In a wearable walking machine, each powered joint's output arm is pressed onto a hexagonal shaft end. One M6x20 countersunk screw in the shaft's end draws the arm on and keeps it there. The part between screw and arm is to be designed.

- The hexagonal hole in the arm is 14 mm across flats and 16.2 mm across corners.
- The shaft ends 0.5 mm below the arm's face, so the pull must go into the arm.
- This side faces the wearer's leg. A guard round the part has a 24.5 mm hole, and the padding's surface is 7.5 mm above the arm's face. Nothing may stand proud of it.
- Thirty are used a year.

A standard M6 washer is 12 mm across, so it would drop into the 14 mm hexagon and press on the shaft instead of the arm. This one is 24 mm across, which spans the hole's corners and still fits inside the guard.

It is 4.5 mm thick. The screw's 13.4 mm head sits in a countersink 3.4 mm deep and finishes flush, 3 mm below the padding. That leaves 15 mm of the screw in the shaft's thread.

The middle of the washer is unsupported over the hexagon, so I use 7075-T6 rather than a softer aluminium. It is a plain round part, turned from bar with its hole and countersink, with both rims chamfered 0.5 mm on the side next to the leg and on the side next to the arm.

The model, in CadQuery:

```python
"""End washer."""

import cadquery as cq

CLEAR = {2.5: 2.9, 3: 3.4, 4: 4.5, 5: 5.5, 6: 6.6}
SINK = 2.24  # head of an ISO 10642 screw, in diameters
LEAD_IN = 0.5
WASHER_D = 24
WASHER_T = 4.5

result = (
    cq.Workplane("XY")
    .circle(WASHER_D / 2)
    .extrude(WASHER_T)
    .edges("%CIRCLE")
    .chamfer(LEAD_IN)
    .faces(">Z")
    .workplane(origin=(0, 0, WASHER_T))
    .cskHole(CLEAR[6], SINK * 6, 90)
)
```
